A small air cylinder needs one seal where its rod leaves the front cap. It must hold 10 bar in and keep dirt out.

Depths run inward from the cap's front face:

- Rod: 7.97 mm, ground. It slides 5.2 mm and can turn. It is fitted after the seal, from outside, with a 7.5 mm nose and a cone leading.
- Gland: 11 mm across and 3.7 mm deep, open at the front with a short entry cone.
- Groove in the gland: 11.8 mm across, from 1.1 to 1.7 mm deep, with a square front flank and a ramp behind.

The seal is pushed straight in by hand and must stay there without another piece. Air at 10 bar pushes it outward with 45 N. It is greased once, for life, and works from -20 to +80 °C. Moulds have two parts and no slides. Yearly need: 20,000.

One polyurethane ring does all three jobs: it wipes, seals and holds itself in. It is elastic enough to leave a two-part mould over its own barb and to snap into the gland.

The barb is 11.8 mm across and bears on the groove's front flank. That ring has 14.3 mm², so 45 N presses it with about 3 MPa.

Two lips face the air, so pressure spreads them. The inner one is 7.6 mm across when free and grips the rod; the outer one is 11.4 mm and seals the gland. The outer lip ends in a flat tip 0.3 mm past its sealing edge, so the mould can part there, clear of the edge.

The wiper at the front face is 7.5 mm across when free. Between wiper and lip the bore opens to 8.2 mm, which stores grease. The ring ends 3.6 mm deep, 0.1 mm short of the gland's floor. It is filled all round through a diaphragm gate, so no weld line crosses a lip.

The part in build123d (millimetres):

```python
"""Rod seal."""

from build123d import *

GLAND_D = 11  # open to the front: the seal is pushed straight in
CATCH_D = 11.8  # groove for the seal's barb; its rear flank is a ramp
CATCH_AT = 1.1
SEAL_PLAY = 0.1  # to the rod between wiper and lip: a store of grease
SEAL_FRONT = 0.7
WIPER_SQUEEZE = 0.25  # keeps the wiper on the rod at 10 bar
WIPER_TIP = 0.4
WIPER_ROOT_D = 9.5
BARB_CREST = 0.4
SEAL_SQUEEZE = 0.2
SEAL_DEPTH = 3.6
SEAL_LIP_ROOT = 2.1
SEAL_LIP_EDGE = 3.3
SEAL_LIP_THICK = 0.45
SEAL_GROOVE_AT = 2.3
SEAL_GROOVE_WIDTH = 0.35
LIP_BEVEL = 0.15  # beyond the sealing edge: keeps the mould's parting off the edge
ROD_NOMINAL = 8


def rod_seal_profile():
    """Wiper at the front face (z = 0), a barb that snaps into the gland's groove, and two lips that face the air."""
    rod, wall = ROD_NOMINAL / 2, GLAND_D / 2
    middle = (rod + wall) / 2
    return [
        (rod - WIPER_SQUEEZE, 0),  # wiper
        (rod - WIPER_SQUEEZE + WIPER_TIP, 0),
        (WIPER_ROOT_D / 2, -SEAL_FRONT),
        (wall, -SEAL_FRONT),  # collar that keeps the section from tipping
        (wall, -CATCH_AT),
        (CATCH_D / 2, -CATCH_AT),  # barb
        (CATCH_D / 2, -CATCH_AT - BARB_CREST),
        (wall, -SEAL_LIP_ROOT),
        (wall + SEAL_SQUEEZE, -SEAL_LIP_EDGE),  # static lip
        (wall + SEAL_SQUEEZE - LIP_BEVEL, -SEAL_DEPTH),
        (wall + SEAL_SQUEEZE - SEAL_LIP_THICK, -SEAL_DEPTH),
        (middle + SEAL_GROOVE_WIDTH / 2, -SEAL_GROOVE_AT),
        (middle - SEAL_GROOVE_WIDTH / 2, -SEAL_GROOVE_AT),
        (rod - SEAL_SQUEEZE + SEAL_LIP_THICK, -SEAL_LIP_EDGE - LIP_BEVEL),
        (rod - SEAL_SQUEEZE, -SEAL_LIP_EDGE),  # pressure lip
        (rod + SEAL_PLAY, -SEAL_LIP_ROOT),
        (rod + SEAL_PLAY, -CATCH_AT),
    ]


with BuildPart() as seal:
    with BuildSketch(Plane.XZ):
        Polygon(*rod_seal_profile(), align=None)
    revolve(axis=Axis.Z)

result = seal.part
```
